A push-along toy truck keeps its flywheel gearing in a closed, greased case, and this is the right half, from the joint at y 0 outward. It carries two shafts with 1.2 mm journals at x 55.5, z 13.5 and x 62.5, z 20.2 (z from the floor), both ending at y 7.6, and lets a 2 mm axle through at x 70, z 14. Over both halves, which share one rim, wheels up to 8.3 in radius turn on all three axes to y ±4.8, the first at 13,500 rpm. The left half brings two 1.6 mm pegs, at x 44.2 and 81.2, z 12.5, which stand out to y 4.8 and are melted down to heads 2.8 across on y 3; there the chassis also grips the case between z 10.4 and 14.6. Through the chassis, at z 9.2 to 10.4 and 19.6 to 20.8, keep within y 6.3, or y 9 round the upper shaft; the lower opening runs from x 46.1 to 79.3, the upper from 47.1 to 78.3. The lower one passes over the case's foot as the chassis is closed, and reaches y 6.9 as far as x 53. Keep 2 mm off the floor; 300,000 a year.

Three axes have to stay at their distances in a thin, closed shell, so one ABS moulding carries all three holes of this side.

- The wall follows the three centres at an even 8.7 inside, which leaves 0.3 or more round each wheel after draft. Walls are 1.0, and the outside ends at y 6.1, inside the chassis window.
- The journals need more length than the wall gives. Round bosses run out to y 8.7, with blind 1.3 holes to y 7.75. They leave the shafts 0.15 of end play on this side and keep the grease in.
- The axle's hole is 2.2 and goes right through.
- Two lugs, 3 thick and from z 10.4 to 14.6, fill the chassis's grip. Their 1.75 holes take the pegs, whose ends can be melted over at y 3.
- A cored block under the flywheel ends 3 above the floor. The step on its side stands out to y 6.7, and passes the wider part of the lower opening with 0.2 to spare.

Everything draws along y, so the mould needs no slides.

The part in CadQuery (millimetres):

```python
"""Gear case right."""

import math
import cadquery as cq

WALL = 1.2
DRAFT, LEAST_DRAFT, ROOT_R = 1, 0.7, 0.4
PLAY = 0.2  # between pieces that move
SLIP = 0.15  # between pieces that are staked or cemented together
REAR_X = 70
AXLE_Z = 14
AXLE_D = 2
PAN_Z = 9.2
MODULE = 0.4
CENTRES_IN = 0.1  # the holes lie this much closer than the pitch circles: under load the shafts part by their play
WHEEL_TEETH, CLUSTER_TEETH, PINION_TEETH = 40, 9, 9
FLY_X, FLY_Z = 55.5, 13.5
SHAFT_L = 15.2
JOURNAL_D, JOURNAL_PLAY = 1.2, 0.1  # gears and discs pass the journals freely; journals and teeth get silicone grease as the case is closed
CASE_Y, CASE_WALL, BEARING_Y = 6.1, 1, 8.7
CASE_ROOM_R, CASE_LUG_Y, CASE_LUG_Z, CASE_PEG_D = 8.7, 3, 14.6, 1.6
CASE_PEGS = [(44.2, 12.5), (81.2, 12.5)]
BLOCK_X0, BLOCK_STEP_X, BLOCK_X1, BLOCK_Z = 46.6, 52.7, 58.8, 3  # the low block under the flywheel
BLOCK_POCKET = [(47.8, 4.2), (51, 4.2), (47.8, 7.5)]
FIRST_CENTRES = MODULE * (WHEEL_TEETH + CLUSTER_TEETH) / 2 - CENTRES_IN
SECOND_CENTRES = MODULE * (WHEEL_TEETH + PINION_TEETH) / 2 - CENTRES_IN
TRAIN_SPAN = math.hypot(REAR_X - FLY_X, AXLE_Z - FLY_Z)
FIRST_ANGLE = math.atan2(FLY_Z - AXLE_Z, FLY_X - REAR_X) - math.acos((FIRST_CENTRES**2 + TRAIN_SPAN**2 - SECOND_CENTRES**2) / (2 * FIRST_CENTRES * TRAIN_SPAN))
CLUSTER_X, CLUSTER_Z = REAR_X + FIRST_CENTRES * math.cos(FIRST_ANGLE), AXLE_Z + FIRST_CENTRES * math.sin(FIRST_ANGLE)
# The three shafts' centres; the case lies round them at an even distance.
CASE_OUTLINE = [(FLY_X, FLY_Z), (REAR_X, AXLE_Z), (CLUSTER_X, CLUSTER_Z)]


def slope(degrees):
    return math.tan(math.radians(degrees))


def rect(u0, u1, v0, v1):
    return [(u0, v0), (u1, v0), (u1, v1), (u0, v1)]


def outline(corners, radius, y, inset=0):
    """The wire through these corners, each rounded by the radius, and moved inward by inset."""
    return (
        cq.Workplane("XZ", origin=(0, y, 0))
        .polyline(corners)
        .close()
        .offset2D(-radius)
        .offset2D(radius - inset)
        .val()
    )


def pad(corners, radius, start, end, draft, inset=0):
    """An outline extruded along y; it narrows toward the end."""
    base = outline(corners, radius, start, inset)
    top = outline(corners, radius, end, inset + (end - start) * slope(draft))
    return cq.Workplane(obj=cq.Solid.makeLoft([base, top], True))


def holes(centres, d, depth):
    """Round holes along y from the open side."""
    return cq.Workplane("XZ").pushPoints(centres).circle(d / 2).extrude(-depth)


# Case, low block and lugs
body = pad(CASE_OUTLINE, 0.01, 0, CASE_Y, DRAFT, -CASE_ROOM_R - CASE_WALL)
body = body.union(pad(rect(BLOCK_X0, BLOCK_X1, BLOCK_Z, PAN_Z + 2), 0.6, 0, CASE_Y, DRAFT))
body = body.union(pad(rect(BLOCK_X0 + 0.3, BLOCK_STEP_X, BLOCK_Z + 0.3, PAN_Z - 0.2), 0.4, CASE_Y, CASE_Y + 0.6, 10))
for x, z in CASE_PEGS:
    body = body.union(pad(rect(x - 2, x + 2, PAN_Z + WALL, CASE_LUG_Z), 0.6, 0, CASE_LUG_Y, LEAST_DRAFT))

# Room for the gears, with the corner between floor and wall rounded
room = pad(CASE_OUTLINE, 0.01, 0, CASE_Y - CASE_WALL, DRAFT, -CASE_ROOM_R)
body = body.cut(room.faces(">Y").edges().fillet(ROOT_R))
body = body.cut(pad(BLOCK_POCKET, 0.3, 0, CASE_Y - CASE_WALL, DRAFT))

# Bearings
journals = [(FLY_X, FLY_Z), (CLUSTER_X, CLUSTER_Z)]
boss_r, boss_l = (JOURNAL_D + 2.7) / 2, BEARING_Y - CASE_Y
for x, z in journals:
    boss = cq.Solid.makeCone(boss_r, boss_r - boss_l * slope(5), boss_l, cq.Vector(x, CASE_Y, z), cq.Vector(0, 1, 0))
    body = body.union(cq.Workplane(obj=boss))
body = body.cut(holes(journals, JOURNAL_D + JOURNAL_PLAY, SHAFT_L / 2 + SLIP))
body = body.cut(holes([(REAR_X, AXLE_Z)], AXLE_D + PLAY, BEARING_Y))

# Peg holes
body = body.cut(holes(CASE_PEGS, CASE_PEG_D + SLIP, CASE_LUG_Y))

result = body
```
